This piece closes the back of a slim mains supply and hangs it on a 35 mm top-hat rail with lips 1 or 1.5 mm thick. Heights are from the rail's centre line, depths from the supply's back; the lips' front faces lie 3 mm deep. The cover meets it at 8.7 mm deep, 18 x 90 mm outside with 1.2 mm walls. The cover has four flank windows, 6.2 x 1.6 mm, centred at heights ±27.3 and starting 11.5 mm deep. Below the rail runs a catch with a stem 10 mm wide and wings 14 mm wide and 1.8 thick. It travels 3 mm downward against a 3 mm coil spring of up to 13 N, whose fixed end is at height -34.5. Two terminals, centred at ±38.5, stand in it on feet 8.2 mm long and pass on 0.4 Nm. A circuit board 1 mm thick stands along the left flank (seen from the front), 4.7 to 5.7 mm from the middle, with its rear edge 7 mm deep. A 0.5 mm insulating film on its outer face is cranked toward the flank from 13.5 mm deep. Mains parts are close, at 40 °C ambient. We need 100,000 a year.

It must hold the rail, guide the catch and stay safe beside mains parts, so it is injection moulded in flame-retardant PC-ABS. The recess is 35.5 mm high. The hook reaches 1.75 to 2 mm over the upper lip, depending on the lip's thickness, and its slot narrows from 1.5 to 0.95 mm at the root, so either lip wedges tight.

Below, two grooves take the catch's wings. They run out at the lower end, so the catch can be pushed in and the mould's slide pulled out. Lugs 6 mm long cover the wings at both ends of the track. A post 1.4 mm wide and 3 mm high crosses the spring's whole end.

Four barbs of 0.55 mm sit on tabs that lap the cover's windows from inside. A lip 1.2 mm high locates the cover between them. Cross ribs back the terminals' feet and take their torque.

The part in build123d (millimetres):

```python
"""Base: y = 0 at the back, with depth toward -y; z = 0 on the rail's centre line; x = 0 in the middle, with left at -x."""

from functools import cache
from math import radians, tan
from build123d import *

WIDTH = 18
HEIGHT = 90
SEAM = 8.7
EDGE_R = 0.5
BACK_R = 1.2
WALL, FLOOR, PLAY, END_PLAY, DRAFT = 1.2, 1.5, 0.1, 0.2, 0.5
SLOPE = tan(radians(DRAFT))
POLE_X = 0.5
POLE_Z = 38.5
WINDOW_Y, WINDOW_W, WINDOW_L, WINDOW_Z = 11.5, 1.6, 6.2, 27.3  # the cover's windows, alike on both flanks
LIP_T = 1
LIP_H = 1.2
BARB = 0.55
SLIT = 1
WINDOW_LAP = 1.2
FORK_T = 1.2
MID_RIB_Z = -5.5
FLARE = 0.5
FLARE_L = 1
RECESS, RECESS_DEEP, RAIL_Y = 35.5, 4, -3  # the lips' front face lies at RAIL_Y
HOOK_ROOT, HOOK_SLOT, HOOK_WEDGE, HOOK_REACH, HOOK_TIP, HOOK_R = 0.95, 1.5, 0.25, 2, 0.7, 0.3
RIDGE_Z, RIDGE_FLAT, RIDGE_END = 14.3, 1, 12
TAB_W = 14
STEM_W, WING_T, LUG_L, RUN = 10, 1.8, 6, 0.15
SPRING_D = 3
SEAT_Z = -34.5
SEAT_W = 1.4
SEAT_L = 2.5
LUG_Z = LUG_L - HEIGHT / 2
BLOCK_W = 10.4
KEY_Y = 4.1
BOARD_T = 1
BOARD_TOP = POLE_X - BLOCK_W / 2
BOARD_BACK = 7
LINER_T = 0.5
BOARD_UNDER = BOARD_TOP - BOARD_T
SIDES = (1, -1)


def span(x0, x1, y0, y1):
    """A rectangle between two pairs of coordinates."""
    with BuildSketch(mode=Mode.PRIVATE) as sketch:
        with Locations(((x0 + x1) / 2, (y0 + y1) / 2)):
            Rectangle(abs(x1 - x0), abs(y1 - y0))
    return sketch.sketch


def board_slot(left, mouth, bottom):
    """A slot for the board's edge, flared at its mouth."""
    right, throat = BOARD_TOP + PLAY, mouth + FLARE_L * (1 if bottom > mouth else -1)
    with BuildSketch(mode=Mode.PRIVATE) as sketch:
        Polygon((left - FLARE, mouth), (left, throat), (left, bottom), (right, bottom), (right, throat), (right + FLARE, mouth), align=None)
    return sketch.sketch


def round_flanks(shell):
    """Rounds the edges of both side faces, except along the seam."""
    flanks = [face for face in shell.faces() if abs(face.normal_at().X) > 0.9]
    fillet([edge for face in flanks for edge in face.edges() if abs(edge.center().Y + SEAM) > PLAY], EDGE_R)


@cache
def tray():
    """The room in the base; it is deeper above the rail."""
    rim = WALL + PLAY + LIP_T
    with BuildPart() as room:
        with BuildSketch(Plane.XZ.offset(SEAM + LIP_H)):
            Rectangle(WIDTH - 2 * rim, HEIGHT - 2 * rim)
        extrude(amount=RECESS_DEEP + FLOOR - SEAM - LIP_H, taper=DRAFT)
        floor = room.faces().sort_by(Axis.Y)[-1].bounding_box()
        with BuildSketch(Plane.XZ.offset(RECESS_DEEP + FLOOR)):
            add(span(floor.min.X, floor.max.X, RECESS / 2 + FLOOR, floor.max.Z))
        extrude(amount=-RECESS_DEEP, taper=DRAFT)
    return room.part


@cache
def grooves():
    """The two grooves in which the slider's wings run."""
    with BuildPart() as room:
        with BuildSketch(Plane.XY.offset(-RECESS / 2)):
            add([span(s * STEM_W / 2, s * (TAB_W / 2 + RUN), -RECESS_DEEP, WING_T + 2 * RUN - RECESS_DEEP) for s in SIDES])
        extrude(amount=RECESS / 2 - HEIGHT / 2, taper=-DRAFT)
    return room.part


top, lip_x = RECESS / 2, WIDTH / 2 - WALL - PLAY
with BuildPart() as base:
    with BuildSketch(Plane.XZ.offset(SEAM)):
        Rectangle(WIDTH, HEIGHT)
    extrude(amount=-SEAM, taper=DRAFT)
    fillet(base.edges().group_by(Axis.Y)[-1].filter_by(Axis.X), BACK_R)
    round_flanks(base)
    with BuildSketch(Plane.XZ.offset(SEAM)):
        Rectangle(2 * lip_x, HEIGHT - 2 * (WALL + PLAY))
    extrude(amount=LIP_H)
    add(tray(), mode=Mode.SUBTRACT)
    # DIN foot: recess, fixed hook, and the ridge on which the rail's upper lip lies
    with BuildSketch(Plane.YZ) as foot:
        Polygon((-RECESS_DEEP, top), (RAIL_Y, RIDGE_Z + RIDGE_FLAT / 2), (RAIL_Y, RIDGE_Z - RIDGE_FLAT / 2), (-RECESS_DEEP, RIDGE_END),
                (-RECESS_DEEP, -top), (WALL, -top), (WALL, top), (0, top), (0, top - HOOK_REACH), (-HOOK_TIP, top - HOOK_REACH),
                (RAIL_Y + HOOK_SLOT, top - HOOK_WEDGE), (RAIL_Y + HOOK_ROOT, top), align=None)
        fillet([v for v in foot.vertices() if abs(v.Y - top + HOOK_REACH) < 0.01], HOOK_R)
    extrude(amount=WIDTH, both=True, mode=Mode.SUBTRACT)
    # Pad for the lower lip
    with BuildSketch(Plane.XZ.offset(-RAIL_Y)):
        add(span(-STEM_W / 2, STEM_W / 2, RUN - top, -RIDGE_Z))
    extrude(amount=RECESS_DEEP + RAIL_Y)
    # Slider track with two pairs of lugs, and the post that seats the spring right across its end
    with BuildSketch(Plane.XZ):
        add(span(-STEM_W / 2 - RUN, STEM_W / 2 + RUN, -HEIGHT / 2, -top))
    extrude(amount=RECESS_DEEP, mode=Mode.SUBTRACT)
    with BuildSketch(Plane.XZ):
        add(span(-TAB_W / 2, TAB_W / 2, LUG_Z, -top - LUG_L))
    extrude(amount=RECESS_DEEP - WING_T, mode=Mode.SUBTRACT)
    add(grooves(), mode=Mode.SUBTRACT)
    with BuildSketch(Plane.XZ.offset(RECESS_DEEP)):
        add(span(-SEAT_W / 2, SEAT_W / 2, SEAT_Z - SEAT_L, SEAT_Z))
    extrude(amount=-SPRING_D)
    # Four barbed tabs, slit free of the lip, that lap the cover's windows from inside; the left ones stop short of the film's crank
    with BuildSketch(Plane.XZ.offset(SEAM)):
        with GridLocations(0, 2 * WINDOW_Z, 1, 2):
            Rectangle(WIDTH, WINDOW_L + 2 * (WINDOW_LAP + SLIT))
    extrude(amount=LIP_H, mode=Mode.SUBTRACT)
    catch, ramp = -WINDOW_Y - END_PLAY, -WINDOW_Y - WINDOW_W
    planes = [Plane.XY.offset(s * WINDOW_Z) for s in SIDES]
    for s, tip in zip(SIDES, (ramp - WINDOW_LAP, ramp)):
        with BuildSketch(*planes):
            Polygon((s * (lip_x - LIP_T), -SEAM), (s * (lip_x - LIP_T + SLOPE * (-SEAM - tip)), tip), (s * (lip_x - END_PLAY), tip), (s * lip_x, tip + FLARE), (s * lip_x, -SEAM), align=None)
        extrude(amount=WINDOW_L / 2 + WINDOW_LAP, both=True)
        with BuildSketch(*planes):
            Polygon((s * (lip_x - END_PLAY), ramp), (s * (lip_x + BARB), catch - 2 * PLAY), (s * (lip_x + BARB), catch), (s * (lip_x - END_PLAY), catch), align=None)
        extrude(amount=WINDOW_L / 2 - 2 * PLAY, both=True)
    # Ribs that back the terminals and take their keys, slotted for the board's rear edge
    rib, shallow = POLE_Z - KEY_Y - END_PLAY - FLOOR / 2, RECESS_DEEP + FLOOR
    for z, right, floor in ((rib, lip_x - LIP_T / 2, FLOOR), (MID_RIB_Z, BOARD_TOP + FORK_T, shallow), (-rib, lip_x - LIP_T / 2, shallow)):
        with BuildSketch(Plane.XZ.offset(SEAM + LIP_H)):
            add(span(LIP_T / 2 - lip_x, right, z - FLOOR / 2, z + FLOOR / 2))
        extrude(amount=floor - SEAM - LIP_H, taper=-DRAFT)
    with BuildSketch():
        add(board_slot(BOARD_UNDER - LINER_T - PLAY, -SEAM - LIP_H, END_PLAY - BOARD_BACK))
    extrude(amount=POLE_Z, both=True, mode=Mode.SUBTRACT)

result = base.part
```
